A wafer robot's arm stands on a column member that rises and turns with it, through a seal ring of 76 mm bore that it must not touch over 363 mm of travel. Its lower end meets a hub with a recess 75 mm wide and 2.5 mm deep, twelve M4 threads on radius 42.5 and a 4 mm dowel on that radius, midway between two of them. The arm's underside lies 412 mm above the hub, with a recess 75 mm wide and 2 mm deep, six M5 clearance holes on radius 33 and a 4 mm dowel hole there, midway between two of them and 15° clockwise of the hub's dowel, seen from above. Cables and vacuum tubes pass up the middle and twist by 165° either way. At full stretch the arm tilts it with 51 N m, and the drive can twist it with 98 N m; the wafer is then 802 mm out and should sag little. 150 a year, clean air.

Sag decides here, so I use all the diameter that the seal allows: 75 mm, leaving 0.5 mm all round. A 56 mm bore leaves the lines room to twist and a wall of 9.5 mm, which the M5 threads on radius 33 need anyway; they keep about 2 mm of metal outside.

With 1.07 million mm⁴, 51 N m over 412 mm tilts the top by 0.00028 rad, or 0.23 mm at the wafer. Steel would cut that to a third, but the whole tube rides on the lift, so I stay with 6061.

It is turned in one piece with its foot, 94 mm wide and 7 mm thick, so no joint adds play. Spigots of 2 mm centre both ends, with 0.06 mm of play so that they come apart again. Hard anodising protects the long visible surface from scratches and dust.

The model, in CadQuery:

```python
"""Lift tube."""

import math
import cadquery as cq


def polar(r, angle, about=(0, 0)):
    return about[0] + r * math.cos(math.radians(angle)), about[1] + r * math.sin(math.radians(angle))


def spaced(r, count, first=0):
    return [polar(r, first + 360 * k / count) for k in range(count)]


PITCH = {2.5: 0.45, 3: 0.5, 4: 0.7, 5: 0.8, 6: 1, 8: 1.25}
CLEAR = {2.5: 2.9, 3: 3.4, 4: 4.5, 5: 5.5, 6: 6.6, 8: 9}
TIGHT, SLIP = -0.02, 0.02  # reamed holes for pins
PLAY = 0.06
LEAD_IN = 0.5
DOWEL_IN = 7  # the dowel at the top is pressed in this deep; the hub's dowel slips into the foot
CARRIAGE_Z = 103
CARRIAGE_H = 112
RING_H = 49
HUB_R = 47
HUB_T = 10
RING_Z = CARRIAGE_Z + CARRIAGE_H
RING_TOP = RING_Z + RING_H
FOOT_DOWEL = [polar(42.5, 15)]
TUBE_DOWEL = [polar(33, 0)]
TUBE_D, TUBE_BORE, TUBE_FOOT_T, TUBE_SPIGOT = 75, 56, 7, 2
TUBE_Z, FOOT_SCREWS, TUBE_SCREWS = RING_TOP + HUB_T, spaced(42.5, 12), spaced(33, 6, 30)
ARM_Z = 686


def drill(body, points, d, z, depth):
    """Plain holes from the face at z; a negative depth goes down."""
    return body.cut(cq.Workplane("XY", origin=(0, 0, z)).pushPoints(points).circle(d / 2).extrude(depth))


def tap(body, points, m, z, depth):
    """Blind threads, drilled three pitches deeper."""
    body = drill(body, points, m, z, depth)
    return drill(body, points, m - PITCH[m], z, depth + math.copysign(3 * PITCH[m], depth))


def ream(body, points, d, z, depth):
    """Blind holes for pins; the drill goes a little deeper than the reamer."""
    pilot, way = round(d) - 0.2, math.copysign(1, depth)
    body = drill(body, points, d, z, depth)
    body = drill(body, points, pilot, z, depth + 0.6 * way)
    for x, y in points:
        tip = cq.Solid.makeCone(pilot / 2, 0, 0.3 * pilot, cq.Vector(x, y, z + depth + 0.6 * way), cq.Vector(0, 0, way))
        body = body.cut(cq.Workplane(obj=tip))
    return body


r, top = (TUBE_D - PLAY) / 2, ARM_Z + TUBE_SPIGOT - TUBE_Z
tube = (
    cq.Workplane("XY")
    .circle(HUB_R)
    .extrude(TUBE_FOOT_T)
    .faces(">Z")
    .edges()
    .chamfer(LEAD_IN)
    .union(cq.Workplane("XY", origin=(0, 0, -TUBE_SPIGOT)).circle(r).extrude(top + TUBE_SPIGOT))
    .faces(">Z")
    .workplane(origin=(0, 0, top))
    .hole(TUBE_BORE)
    .faces("<Z or >Z")
    .edges()
    .chamfer(LEAD_IN)
)
tube = drill(tube, FOOT_SCREWS, CLEAR[4], 0, TUBE_FOOT_T)
tube = drill(tube, FOOT_DOWEL, 4 + SLIP, 0, TUBE_FOOT_T)
tube = tap(tube, TUBE_SCREWS, 5, top, -12)
tube = ream(tube, TUBE_DOWEL, 4 + TIGHT, top, -DOWEL_IN)

result = tube
```
